Three trays hang between a front and a rear upright on our restaurant robot, with one bracket at each end of each tray. That makes 900 a year, and I want a single part for all six places.

Datum: the tray's underside, at the upright's flat inner face, which is 110 wide. The trays are 5 mm aluminium, 414 wide, and begin 4 from that face. Each has countersunk slots for M4 at 36 to each side, 17 from the face. The uprights have M5 threads 24 to each side. For the four lower brackets these lie 19 above the datum, for the top two 21 below it. Under the lowest tray only 6 is free.

A tray may carry 150 N, at worst all at one end. Dishes slide on and off from the sides, and everything is wiped wet.

The threads lie 19 above the tray's underside in one case and 21 below it in the other. An angle of 2 mm sheet turned upside down gives just that difference, so one part does serve all six places. I cut and fold it from DC01 and powder coat it.

The flange is 26 deep and 260 long. A bracket as narrow as the upright would leave 152 of tray hanging free on each side; this leaves 77. The upright leg is only 15 high, with a tab in the middle, 72 wide and 30 high, for the two M5 screws.

With 150 N at the flange's free edge, where a sagging tray bears, the fold sees 150 × 26 = 3.9 N m. If the tab's width alone takes it, that is 3900 / 48 = 81 MPa, well within mild steel. Pressed-in M4 nuts hold the tray. They and the screw ends stay within the 6 under the lowest tray. The nuts must sit under the flange in all six places, so I press them in on the outside of the angle for the four lower brackets and on the inside for the top two. It is one folded part, but two kinds once the nuts are in: 600 and 300 a year. Each leg also has a hole near both ends.

The part in OpenSCAD (millimetres):

```openscad
// Tray bracket, the way up it has under the two lower trays: the upright's face is y = 0, the tray's underside z = 2.
//
// Under the top tray it is turned upside down, and the tray lies on the face z = 0.

$fn = 96;

// clearance holes
CLEAR_4 = 4.5;
CLEAR_5 = 5.5;
CLINCH_D = 5.4;
// sheet thickness, inner bend radius
SHEET_T = 2;
SHEET_R = 2;
BRACKET_L = 260;
BRACKET_FLANGE = 26;
BRACKET_LEG = 15;
BRACKET_HOLE_X = 120;
BRACKET_HOLE_Z = 10;
TAB_W = 72;
TAB_H = 30;
TAB_SCREW_X = 24;
TAB_SCREW_Z = 21;
TRAY_SCREW_X = 36;
TRAY_SCREW_IN = 17;
eps = 0.01;

// A rectangle from the origin, with that corner rounded.
module bend(w, h, r) {
    hull() {
        translate([r, r]) circle(r);
        translate([r, 0]) square([w - r, h]);
        translate([0, r]) square([w, h - r]);
    }
}

// The edge view of the bent bracket.
module strip() {
    difference() {
        bend(BRACKET_FLANGE, TAB_H, SHEET_R + SHEET_T);
        translate([SHEET_T, SHEET_T]) bend(BRACKET_FLANGE, TAB_H, SHEET_R);
    }
}

// A rectangle that stands on y = 0, symmetric about x = 0, with its two far corners rounded.
module plate(w, h, r) {
    hull() {
        translate([-w / 2, 0]) square([w, h - r]);
        for (s = [-1, 1])
            translate([s * (w / 2 - r), h - r]) circle(r);
    }
}

// The fillet of an inner corner at the origin.
module fillet(r) {
    difference() {
        translate([-eps, -eps]) square(r + eps);
        translate([r, r]) circle(r);
    }
}

// The front view: the long leg with the tab in its middle.
module leg() {
    plate(BRACKET_L, BRACKET_LEG, 4);
    plate(TAB_W, TAB_H, 5);
    for (m = [0, 1])
        mirror([m, 0]) translate([TAB_W / 2, BRACKET_LEG]) fillet(3);
}

module bracket() {
    difference() {
        intersection() {
            rotate([90, 0, 90])
                linear_extrude(BRACKET_L, center = true) strip();
            rotate([90, 0, 0])
                linear_extrude(2 * BRACKET_FLANGE, center = true) leg();
            linear_extrude(TAB_H) plate(BRACKET_L, BRACKET_FLANGE, 4);
        }
        for (s = [-1, 1]) {
            for (hole = [[BRACKET_HOLE_X, BRACKET_HOLE_Z, CLEAR_4], [TAB_SCREW_X, TAB_SCREW_Z, CLEAR_5]])
                translate([s * hole[0], -eps, hole[1]])
                    rotate([-90, 0, 0])
                        cylinder(d = hole[2], h = SHEET_T + 2 * eps);
            translate([s * TRAY_SCREW_X, TRAY_SCREW_IN, -eps])
                cylinder(d = CLINCH_D, h = SHEET_T + 2 * eps);
        }
    }
}

bracket();
```
